Under each armrest of a wheelchair a 10 mm metal plate hangs beside the seat, and this cover hides its inner face, keeps clothes off its edges and helps to stand the seat on the floor when it is taken off. Take the plate's middle plane and the middle of the cover's top edge as datum: the plate leaves through the top, up to 60 mm wide, and there reaches 32.6 mm to the rear of the middle and 26.8 mm to the front; a 31.4 mm square tube, turned by 11 degrees, comes out toward the seat 38.7 mm below; 3.4 mm holes go through the plate 80 and 116 mm below, toward a matching outer cover; and the plate ends about 130 mm below. The seat's shell leaves 25 mm inward, the removed seat weighs about 18 kg, and 4,000 are needed a year.

This is a shallow shell, 84 mm wide, 144 mm high and 23 mm deep, so it stays 2 mm clear of the seat's shell. PC-ABS, injection moulded with a 2.5 mm wall, takes the knocks of setting the seat down. The lower corners have a 40 mm radius, which gives a rounded foot that reaches about 14 mm below the plate.

The top edge has a notch 66 mm wide and 5.5 mm deep, half the plate's thickness and 0.5 mm to spare. Its width follows the plate's longer side, where about 0.4 mm stays free; on the other side it is 6 mm. The tube passes through a 39 mm square opening. Turned by 11 degrees, the tube spans 36.8 mm, so about 1 mm stays free on each side.

Two round wells, 8 mm at the mouth, sink the screws from the seat's side. Their 2 mm floors lie flat on the plate, so the screws clamp the cover to metal and don't pull its wall in.

The cover is symmetrical about its upright middle, so one moulding fits both armrests.

The model, in FreeCAD:

```python
"""Inner cover of the plate under an armrest. The origin is the brief's datum; x runs along the seat's side, y up, and z away from the seat."""

import math
import FreeCAD as App
import Part
from FreeCAD import Vector


def sin(a):
    return math.sin(math.radians(a))


def cos(a):
    return math.cos(math.radians(a))


def tan(a):
    return math.tan(math.radians(a))


WALL = 2.5
DRAFT = 1.5
COLUMN_LEAN = 23
COLUMN_FOOT = (292, 110)
PAN_TOP = 556
# The outline: half its width, its low and high y, and the radii of its low and high corners
CARRIER_AT, CARRIER_LEAN, CARRIER_OUTLINE = (464, 570), 11, (42, -144, 0, 40, 6)
CARRIER_DEPTH = 23
CARRIER_EDGE = 10
PAN_T = 4
PAN_UNDER = PAN_TOP - PAN_T
RAIL_H = 40
SLIDE_Z = PAN_UNDER - RAIL_H / 2
SLIDE_Y = COLUMN_FOOT[0] + (SLIDE_Z - COLUMN_FOOT[1]) * tan(COLUMN_LEAN)
PLATE_T = 10
COVER_HOLES = (-80, -116)


def shrunk(outline, d, high=None):
    """An outline moved inward by d; its high side moves by high, if given."""
    x, y0, y1, r0, r1 = outline
    high = d if high is None else high
    return x - d, y0 + d, y1 - high, r0 - d, r1 - min(d, high)


def rounds(outline, z):
    """For each corner of an outline: where its arc starts, the corner, and where the arc ends."""
    x, y0, y1, r0, r1 = outline
    return [Vector(u, v, z) for u, v in (
        (-x, y0 + r0), (-x, y0), (-x + r0, y0),
        (x - r0, y0), (x, y0), (x, y0 + r0),
        (x, y1 - r1), (x, y1), (x - r1, y1),
        (-x + r1, y1), (-x, y1), (-x, y1 - r1))]


def curve(points):
    """A line through two points, or a corner's arc on three."""
    if len(points) == 2:
        return Part.makeLine(*points)
    arc = Part.BezierCurve()
    arc.setPoles(points)
    arc.setWeight(2, cos(45))
    return arc.toShape()


def patch(rows):
    """A smooth face on two or three rows of points; a middle row rounds the crease."""
    nu, nv = len(rows), len(rows[0])
    across = [1.0, 0.75, 1.0] if nu == 3 else [1.0, 1.0]
    along = [1.0, cos(45), 1.0] if nv == 3 else [1.0, 1.0]
    surface = Part.BSplineSurface()
    surface.buildFromPolesMultsKnots(
        rows, [nu, nu], [nv, nv], [0.0, 1.0], [0.0, 1.0], False, False,
        nu - 1, nv - 1, [[a * b for b in along] for a in across])
    # the higher degree gives more exact areas and volumes
    surface.increaseDegree(4, 4)
    return surface.toShape()


def toward(net, other, blend):
    """The points of a net moved toward another, to where the rounding of its crease ends."""
    span = max((p - q).Length for p, q in zip(net, other))
    t = blend / max(span, blend * 1.03)
    return [p + (q - p) * t for p, q in zip(net, other)]


def carrier_inside(inset=0):
    """The drafted body with its rounded edge. With an inset it is the room inside, which runs past the rim."""
    blend = CARRIER_EDGE - inset
    crown = shrunk(CARRIER_OUTLINE, CARRIER_DEPTH * tan(DRAFT))
    cap = shrunk(crown, blend + 0.5, (blend + 0.5) / 10)
    top = -CARRIER_DEPTH + inset

    rim = rounds(shrunk(CARRIER_OUTLINE, inset), min(inset, 1))
    crease = rounds(shrunk(crown, inset), top)
    before = toward(crease, rim, blend)
    after = toward(crease, rounds(shrunk(cap, inset), top), blend)

    runs = []
    for j in range(0, 12, 3):
        runs += [(j, j + 1, j + 2), (j + 2, (j + 3) % 12)]
    faces = [Part.Face(Part.Wire([curve([net[j] for j in run]) for run in runs])) for net in (rim, after)]
    for run in runs:
        a, b, c, d = [[net[j] for j in run] for net in (rim, before, crease, after)]
        if len(run) == 2:
            faces.append(Part.Face(Part.makePolygon([a[0], a[1], b[1], b[0], a[0]])))
        else:
            faces.append(patch([a, b]))
        faces.append(patch([b, c, d]))
    skin = Part.Compound(faces)
    skin.sewShape()
    return Part.Solid(skin.Shells[0])


def carrier_well(v, inset=0, start=-25):
    """A well around a screw, which narrows by 2 degrees from z = -25."""
    r = 4 + inset
    end = -PLATE_T / 2 - 2 + inset
    return Part.makeCone(r - (start + 25) * tan(2), r - (end + 25) * tan(2), end - start, Vector(0, v, start))


def cover_notch(depth):
    """For the plate, in the top of the cover."""
    d = (depth + 1) * tan(DRAFT)
    notch = Part.makeWedge(-33 + d, -depth, -8 + d, -8, -33, 33 - d, 1, 8 - d, 8, 33)
    notch.rotate(Vector(0, 0, 0), Vector(1, 0, 0), 90)
    return notch


middle = (SLIDE_Z - CARRIER_AT[1]) * cos(CARRIER_LEAN) - (SLIDE_Y - CARRIER_AT[0]) * sin(CARRIER_LEAN)
opening = Part.makeBox(39, 39, 10, Vector(-19.5, middle - 19.5, -25))
opening = opening.makeFillet(3, [e for e in opening.Edges if e.BoundBox.ZLength > 9])

piece = carrier_inside().cut(carrier_inside(WALL))
piece = piece.fuse([carrier_well(v, 2, -22) for v in COVER_HOLES])
wells = [carrier_well(v) for v in COVER_HOLES]
holes = [Part.makeCylinder(1.6, 5, Vector(0, v, -9)) for v in COVER_HOLES]
piece = piece.cut(wells + holes + [cover_notch(PLATE_T / 2 + 0.5), opening])

result = piece.removeSplitter()
Part.show(result)
```
